One bracket is to hold a servo at three kinds of joint in a small humanoid: elbow, hip roll and ankle roll. It grips the servo and offers a seat to the next link.

Datum: the servo's axis at mid-length; x toward its long end, y along the axis, z toward the seat. The servo is 21 mm wide (z ±10.5), with faces at y ±15.25. Each face has M2 threads at x -8 and 28, z 8. A 17 mm disc turns on the axis from y 16 outward, on both sides; at the elbow, arms sweep past at y ±18.5.

The seat's outer face is at z 14. For the elbow it takes a 6.7 mm spigot at x 3, a 2.3 mm peg at x 13 and four 2 mm screws on a 12 mm circle round the spigot, on the x and y directions. For hip and ankle it takes four 2 mm screws on an 8.5 mm square centred at x 11.5; their ends and nuts reach 3 mm inward.

Peak torque is 1.37 N m. We need 6,000 a year.

Three brackets would mean three spares, so both seat patterns go into one web; their holes do not meet. The part is a saddle of 1.2 mm 5052 sheet, laser cut, with two flanges bent down over the servo's faces. Its inside is 30.7 mm wide, 0.1 mm of play on each side.

The web's inner face lies at z 12.8, which leaves 2.3 mm above the servo. Screw ends reaching 3 mm inward from the outer face still clear it by 0.5 mm.

Each flange has an ear at either end for the servo's M2 threads. These are 36 mm apart, so 1.37 N m loads each end with 38 N, shared by two screws. Between the ears the flange is cut back to z 9, and the slope beside the near ear follows the disc. Both clear its 8.5 mm radius by about 0.5 mm.

Flange and screw head together reach y 18.15, inside the sweeping arms.

CAD program (CadQuery, mm):

```python
"""Servo bracket. Saddle on an elbow, hip roll or ankle roll servo: y is the servo's axis, z points to the web."""

import cadquery as cq

SHOULDER_X = -10
ELBOW_X = -13
HIP_ROLL_Y = 17.5
LEG_Y = 29
SERVO_H = 30.5
FACE = SERVO_H / 2
NEAR = -8
FAR = 28
HOLE_Y = 8
CLEAR = 2.4
SNUG = 2.3  # where a pattern of 2 mm screws clamps a joint's torque; at the laser's least it is ISO 273 fine
SQUARE = [(x, y) for x in (-4.25, 4.25) for y in (-4.25, 4.25)]  # screw holes, on a 12 mm circle
DIAMOND = [(0, 6), (-6, 0), (0, -6), (6, 0)]  # the same, turned by 45 degrees
SHEET = 1.2
FORK_PLAY = 0.1
WEB = 14  # from a servo's axis to the outside of a bracket's web
CLOCK_X = 10
CLOCK_HOLE = 2.6
EAR_HOLE = 7


def saddle(width, height, radius):
    """A block over the servo, with its two upper edges along x rounded."""
    return (
        cq.Workplane("XY", origin=((NEAR + FAR) / 2, 0, 0))
        .box(FAR - NEAR + 2 * ear, width, height, centered=(True, True, False))
        .edges("|X and >Z")
        .fillet(radius)
    )


BRACKET_SCREWS = [(NEAR, HOLE_Y), (FAR, HOLE_Y)]
FORK = FACE + FORK_PLAY + SHEET  # the outside of a fork over a servo's faces, whose chamfers lead it on

side, ear = FORK, 3.2
rim = [(WEB, NEAR - ear), (HOLE_Y - ear, NEAR - ear, 2.5), (HOLE_Y - ear, NEAR + 0.1, 1.5), (9, NEAR + 4.4, 1),
       (9, FAR - 4.4, 1), (HOLE_Y - ear, FAR - 0.1, 1.5), (HOLE_Y - ear, FAR + ear, 2.5), (WEB, FAR + ear)]

# points are (z, x), the normal is +y
profile = cq.Workplane("ZX").polyline([corner[:2] for corner in rim]).close().extrude(side, both=True)
for z, x, radius in rim[1:-1]:
    profile = profile.edges("|Y").edges(cq.selectors.NearestToPointSelector((x, 0, z))).fillet(radius)

screws = (
    cq.Workplane("ZX")
    .pushPoints([(z, x) for x, z in BRACKET_SCREWS])
    .circle(CLEAR / 2)
    .extrude(side + 1, both=True)
)

bracket = (
    saddle(2 * side, WEB, 2 * SHEET)
    .cut(saddle(2 * (side - SHEET), WEB - SHEET, SHEET))
    .intersect(profile)
    .cut(screws)
)

# The elbow's seat: a hole for the spigot, four screw holes round it and a hole for the peg.
bracket = (
    bracket.faces(">Z")
    .workplane(origin=(SHOULDER_X - ELBOW_X, 0, WEB))
    .pushPoints([(0, 0)])
    .hole(EAR_HOLE)
    .pushPoints(DIAMOND)
    .hole(SNUG)
    .pushPoints([(CLOCK_X, 0)])
    .hole(CLOCK_HOLE)
)
bracket = (
    bracket.faces(">Z")
    .workplane(origin=(LEG_Y - HIP_ROLL_Y, 0, WEB))
    .pushPoints(SQUARE)
    .hole(SNUG)
)

result = bracket
```
